The hand closes a locking clamp by squeezing this lever. Take its front pivot as the origin, x toward the tail and y toward the other handle. A jaw 5.5 mm thick turns there on a 5 mm rivet, and a link 5.5 mm thick turns on another at (17.9, 8.0). The two press toward each other with 2,860 N. A release lever, 5.5 mm wide at its pivot, rocks on a 2.5 mm rivet at (55.7, 3.3). Its nose must rest on this part about 1 mm above the origin's height, between x = 33 and 44. Its tail, 8.4 mm wide, runs back to x = 101 and needs to swing about 12° toward this part. The jaw's root must be able to turn round the front pivot. The hand pulls with up to 200 N, mostly beyond x = 70, and needs a smooth grip. Workshop damp and dirt; 100,000 a year.

The jaw, the link and the front of the release lever all sit inside this part, so it is a channel, open toward the other handle and 5.8 mm wide inside. It is pressed from 1.5 mm C45 sheet without undercuts, pierced, hardened to 42 HRC and nickel plated. The two walls carry the pivots: 2,860 N on 2 x 1.5 x 5 mm is 191 MPa of bearing pressure.

At the front the back is cut away, which leaves two rounded ears with the jaw free to turn between them. The main holes are 5.15 mm and the lever's is 2.7 mm.

The back follows an S. It is high under the lever's nose, where the floor acts as a stop, and then drops about 10 mm toward the tail to give the lever room to swing. The rounded back suits the palm. The side walls taper away to leave room for the lever's wider tail, and end in a shallow tail with a rounded end, 99 mm behind the front pivot.

The part in CadQuery (millimetres):

```python
"""Moving handle. Its front pivot is at PIVOT_B, not at the origin; x runs toward the tail and y toward the other handle."""

import cadquery as cq

PIVOT_B = (-3.2, -25.7)  # moving handle on the moving jaw
PIVOT_C = (14.7, -17.7)  # link in the moving handle
LEVER_PIVOT = (52.5, -22.4)
JAW_T = 5.5
SHEET_T = 1.5
SIDE_PLAY = 0.15
INSIDE = JAW_T / 2 + SIDE_PLAY  # half the channel's inside width
CHEEK = INSIDE + SHEET_T
HOLE_D, LEVER_HOLE_D = 5.15, 2.7
BARREL_R = 5.75
HANDLE_ROWS = [(x, back, CHEEK, r, -6) for x, back, r in [
    (-9.5, -37, 3.1), (0, -31.4, 3.1), (12.5, -29, 3.1), (27, -26.6, 3.7), (41, -25.7, 4.1), (52.5, -29.2, 4.1), (63, -32.4, 4.1), (78, -34.4, 4.1), (97, -35.5, 4.1)]]
HANDLE_SIDE = [
    (-10, -22.4, 4.8), (14.7, -12.5, 20), (30.5, -16, 60), (52.5, -18.7, 10), (74.5, -31, 40), (96.5, -33, 2), (96.5, -38, 0),
    (4, -38, 0), (4, -28.4, 1.5), (0.7, -28.4, 1.5), (-5.6, -32.9, 4.8)]
HANDLE_END = 96
TAIL_L = 10
TAIL_HALF = 4.5


def outline(corners):
    """A flat shape from its corners."""
    wire = cq.Wire.makePolygon([cq.Vector(x, y, 0) for x, y, _ in corners], close=True)
    for x, y, r in corners:
        if r:
            corner = cq.Vector(x, y, 0)
            vertex = min(wire.Vertices(), key=lambda v: (v.Center() - corner).Length)
            wire = wire.fillet2D(r, [vertex])
    return cq.Workplane("XY").newObject([wire]).toPending()


def form(rows, wall=0):
    """The outside of a pressed channel, flowing from row to row; with its wall, the room inside."""
    for _ in range(2):
        rows = [rows[0], *([a + (b - a) * t for a, b in zip(p, q)] for p, q in zip(rows, rows[1:]) for t in (0.25, 0.75)), rows[-1]]
    sections = []
    for x, back, half, r, far in rows:
        low, high, z = back + wall, far - wall, half - wall
        section = cq.Wire.makePolygon(
            [cq.Vector(x, low, -z), cq.Vector(x, high, -z), cq.Vector(x, high, z), cq.Vector(x, low, z)], close=True)
        sections.append(section.fillet2D(r - wall, section.Vertices()))
    return cq.Workplane(obj=cq.Solid.makeLoft(sections))


def channel(rows, wall, side, end):
    """A pressed channel, trimmed to its side view, and to a round tail at its end."""
    tail = (
        cq.Sketch()
        .ellipse(TAIL_L, TAIL_HALF)
        .push([(-end, 0)])
        .rect(2 * end, 2 * TAIL_HALF)
        .clean()
    )
    return (
        form(rows)
        .cut(form(rows, wall))
        .intersect(outline(side).extrude(2 * BARREL_R, both=True))
        .intersect(cq.Workplane("XZ", origin=(end - TAIL_L, 0, 0)).placeSketch(tail).extrude(end))
    )


pivot_holes = cq.Workplane("XY").pushPoints([PIVOT_B, PIVOT_C]).circle(HOLE_D / 2).extrude(2 * BARREL_R, both=True)
lever_hole = cq.Workplane("XY").pushPoints([LEVER_PIVOT]).circle(LEVER_HOLE_D / 2).extrude(2 * BARREL_R, both=True)

handle = channel(HANDLE_ROWS, SHEET_T, HANDLE_SIDE, HANDLE_END).cut(pivot_holes).cut(lever_hole)

result = handle
```
